This is the left half of an oil-filled reduction case on a driven axle. Datum: axle axis at the joint plane, x toward the motor, y down, z outward. The squeezed gasket fills z 0 to 0.4.

The right half's cavity has radii of 56 at x 0 and 41 at x 113. Inside turn a 107 mm gear to z 6, a 74 mm cup to z 54 and, at x 63, a 25 mm pinion to z 7.

Seats on the axle: bearing 47×12 from z 60 (2.5 kN), seal 35×7 from z 73. At x 63: bearing 32×10 from z 9 (3 kN). The axle tube's 90 mm flange meets z 83 with a 35 mm pilot and five M8 screws on 73, the first at −x; it brings 240 N m of bending.

M6×35 screws: (−44,−52) (−66,18) (−16,66) (64,60) (129,50) (165,11) (143,−44) (80,−58) (19,−66). Dowels 5 mm: (−47,49) (165,−11). Breather M10×1, upward, x 50, z 13. Yearly: 100.

A deep bowl over the differential and a shallow pan beside it follow the gears closely, which saves metal and oil. A hundred a year pay for a pattern but not a die, so it is sand-cast A356 with 1.5 degrees of draft and walls of 5 mm in the pan and 6 to 7 mm in the bowl, milled in three set-ups and tumbled.

The bowl carries the axle's bending from the flange toward the joint. Three 7 mm ribs tie it to the pan above three of the screw lugs. The lugs are 22 deep with seats at 20.4, so an M6 × 35 screw reaches 14.6 mm into the other half.

Two tight dowel holes 220 mm apart would bind with any error of distance. So one is reamed to 5 mm and the other is a 6 × 5.02 slot that points at the first. Both bearing seats are 0.3 deeper than the bearings, which takes up the scatter of gasket and castings.

The part in CadQuery (millimetres):

```python
"""Left gearcase."""

import math
import cadquery as cq

DRAFT, LEAD_IN = 1.5, 0.6


def ring_of(count, pcd, first=0):
    return [(pcd / 2 * math.cos(a), pcd / 2 * math.sin(a)) for a in (math.radians(first + 360 * k / count) for k in range(count))]


BEARINGS = {"6201": (12, 32, 10, 18.4)}  # bore, outside, width, inner ring
FIRST_MODULE, MOTOR_TEETH, WHEEL_TEETH = 1, 20, 80
FINAL_MODULE = 1.5
COUNTER_TEETH = 14
FINAL_TEETH = 70
COUNTER_X = FINAL_MODULE * (COUNTER_TEETH + FINAL_TEETH) / 2
MOTOR_X = COUNTER_X + FIRST_MODULE * (MOTOR_TEETH + WHEEL_TEETH) / 2
COUNTER_SEAT = 9  # where the 6201 begins
CARRIER_END, CASE_END, AXLE_SEAL_Z = 72, 83, 73  # 6005 and lip seal
ROOM_R, ROOM_END_R, CASE_WALL, BOSS_R = 56, 41, 5, 45
GASKET_SET = 0.4
END_FLOAT = 0.3  # behind the bearings, for the scatter of gasket and halves
CASE_H, ROOM_H = 26, 21
BOWL_R, BOWL_H, COUNTER_BOSS_R = 53, 63, 21
LUG_OUT, LUG_R, LUG_H, LUG_SEAT = 12, 8.5, 22, 20.4
JOINT_RIM, JOINT_RIM_H, RIB_W = 3, 5, 7
FLANK = math.degrees(math.acos((ROOM_R - ROOM_END_R) / MOTOR_X))
SCREW_LUGS = [(0, 130), (0, 195), (0, 256), (56, -FLANK), (MOTOR_X, -72), (MOTOR_X, -12), (MOTOR_X, 56), (72, FLANK), (10, FLANK)]  # place along the case, and direction
DOWEL_LUGS = [(0, 226), (MOTOR_X, 12)]
DOWEL_DEPTH, DOWEL_SLOT = 9, (6, 5.02)  # the first dowel locates the left half; the second clocks it, in a slot that points at the first
PORT_X, PORT_Y, PORT_Z, PORT_R = 50, 63, 13, 9  # breather
FLANGE_BOLTS = ring_of(5, 73, 180)


def on_case(place, out):
    """The point that lies so far outside the gearcase's room."""
    x, angle = place
    r = ROOM_R + (ROOM_END_R - ROOM_R) * x / MOTOR_X + out
    return x + r * math.cos(math.radians(angle)), -r * math.sin(math.radians(angle))


CASE_SCREWS, CASE_DOWELS = [on_case(p, LUG_OUT) for p in SCREW_LUGS], [on_case(p, LUG_OUT) for p in DOWEL_LUGS]
CASE_BORE = [
    (0, 50),
    (23.5, 50),
    (23.5, CARRIER_END + END_FLOAT),
    (20.5, CARRIER_END + END_FLOAT),
    (20.5, AXLE_SEAL_Z),
    (17.5, AXLE_SEAL_Z),
    (17.5, CASE_END - LEAD_IN),
    (17.5 + LEAD_IN, CASE_END),
    (0, CASE_END),
]
COUNTER_RELIEF_D = 26  # clears the inner ring
DOWEL_SLOT_ANGLE = math.degrees(math.atan2(CASE_DOWELS[1][1] - CASE_DOWELS[0][1], CASE_DOWELS[1][0] - CASE_DOWELS[0][0]))


def chamfered(points):
    """The corners of a closed outline; a third number breaks that corner."""
    out = []
    for k, p in enumerate(points):
        if len(p) == 2:
            out.append(tuple(p))
            continue
        for q in (points[k - 1], points[(k + 1) % len(points)]):
            far = math.dist(p[:2], q[:2])
            out.append((p[0] + (q[0] - p[0]) * p[2] / far, p[1] + (q[1] - p[1]) * p[2] / far))
    return out


def turned(points):
    """Radius and height, revolved about z."""
    return cq.Workplane("XZ").polyline(chamfered(points)).close().revolve(360, (0, 0, 0), (0, 1, 0))


def pear(r1, r2, far):
    """Two circles, at the origin and at x = far, with their common tangents."""
    c = (r1 - r2) / far
    s = math.sqrt(1 - c * c)
    return (
        cq.Workplane("XY")
        .moveTo(r1 * c, r1 * s)
        .threePointArc((-r1, 0), (r1 * c, -r1 * s))
        .lineTo(far + r2 * c, -r2 * s)
        .threePointArc((far + r2, 0), (far + r2 * c, r2 * s))
        .close()
    )


def case_lugs():
    lugs = cq.Workplane("XY")
    for place in SCREW_LUGS + DOWEL_LUGS:
        x, y = on_case(place, LUG_OUT - 6)
        lugs = lugs.moveTo(x, y).slot2D(12 + 2 * LUG_R, 2 * LUG_R, -place[1])
    return lugs.extrude(LUG_H, taper=2)


def case_room():
    room = pear(ROOM_R, ROOM_END_R, MOTOR_X).extrude(ROOM_H, taper=DRAFT).faces(">Z").edges().fillet(3)
    bowl = [(BOWL_R - 6, 0), (BOWL_R - 8.5, BOWL_H - 6, 4), (21, BOWL_H - 6)]
    room = room.union(turned([(0, 0), *bowl, (20, CARRIER_END - 2), (0, CARRIER_END - 2)]))
    boss = cq.Solid.makeCone(COUNTER_BOSS_R, COUNTER_BOSS_R + 2, BOWL_H, cq.Vector(COUNTER_X, 0, COUNTER_SEAT))
    return room.cut(cq.Workplane(obj=boss))


def case_outside():
    """One half, with its joint face on z = 0."""
    casting = (
        pear(ROOM_R + CASE_WALL, ROOM_END_R + CASE_WALL, MOTOR_X)
        .extrude(CASE_H, taper=DRAFT)
        .faces(">Z")
        .edges()
        .fillet(4)
    )
    bowl = [(BOWL_R, 0), (BOWL_R - 2, BOWL_H, 4), (BOSS_R + 0.6, BOWL_H)]
    casting = casting.union(turned([(0, 0), *bowl, (BOSS_R, CASE_END), (0, CASE_END)]))

    rib = (
        cq.Workplane("XY", origin=(BOWL_R - 1, 0, CASE_H - 4))
        .placeSketch(cq.Sketch().rect(16, RIB_W).vertices().fillet(3))
        .extrude(BOWL_H - CASE_H - 2, taper=2)
    )
    for x, angle in SCREW_LUGS:
        if x == 0:
            casting = casting.union(rib.rotate((0, 0, 0), (0, 0, 1), -angle))

    rim = pear(ROOM_R + CASE_WALL + JOINT_RIM, ROOM_END_R + CASE_WALL + JOINT_RIM, MOTOR_X).extrude(JOINT_RIM_H, taper=5)
    port = (
        cq.Workplane("XZ", origin=(PORT_X, -PORT_Y, PORT_Z))
        .moveTo(-PORT_R - 0.5, -PORT_Z)
        .lineTo(PORT_R + 0.5, -PORT_Z)
        .lineTo(PORT_R, 0)
        .threePointArc((0, PORT_R), (-PORT_R, 0))
        .close()
        .extrude(-15)
    )
    return casting.union(rim).union(case_lugs()).union(port)


_, outer, width, _ = BEARINGS["6201"]
COUNTER_BORE = [
    (0, COUNTER_SEAT),
    (outer / 2 + LEAD_IN, COUNTER_SEAT),
    (outer / 2, COUNTER_SEAT + LEAD_IN),
    (outer / 2, COUNTER_SEAT + width + END_FLOAT),
    (COUNTER_RELIEF_D / 2, COUNTER_SEAT + width + END_FLOAT),
    (COUNTER_RELIEF_D / 2, COUNTER_SEAT + width + 1),
    (0, COUNTER_SEAT + width + 1),
]

half = (
    case_outside()
    .cut(case_room())
    .cut(cq.Workplane("XY").box(400, 400, 2 * GASKET_SET))
    .cut(turned(CASE_BORE))
    .cut(turned(COUNTER_BORE).translate((COUNTER_X, 0, 0)))
)

# flange, M8
half = (
    half.copyWorkplane(cq.Workplane("XY", origin=(0, 0, CASE_END)))
    .pushPoints(FLANGE_BOLTS)
    .cboreHole(6.8, 8, 14.5, 18)
)
# port, M10 x 1
half = (
    half.copyWorkplane(cq.Workplane("XZ", origin=(PORT_X, -PORT_Y, PORT_Z)))
    .pushPoints([(0, 0)])
    .cboreHole(9, 10, 17, 20)
)
# case screws, with their seats
half = (
    half.copyWorkplane(cq.Workplane("XY", origin=(0, 0, LUG_H + 1)))
    .pushPoints(CASE_SCREWS)
    .cboreHole(6.6, 11, LUG_H + 1 - LUG_SEAT, LUG_H + 1)
)
# dowel hole and slot
half = (
    half.copyWorkplane(cq.Workplane("XY", origin=(0, 0, DOWEL_DEPTH)))
    .pushPoints(CASE_DOWELS[:1])
    .hole(5, DOWEL_DEPTH)
)
slot = cq.Workplane("XY").moveTo(*CASE_DOWELS[1]).slot2D(*DOWEL_SLOT, DOWEL_SLOT_ANGLE).extrude(DOWEL_DEPTH)

result = half.cut(slot)
```
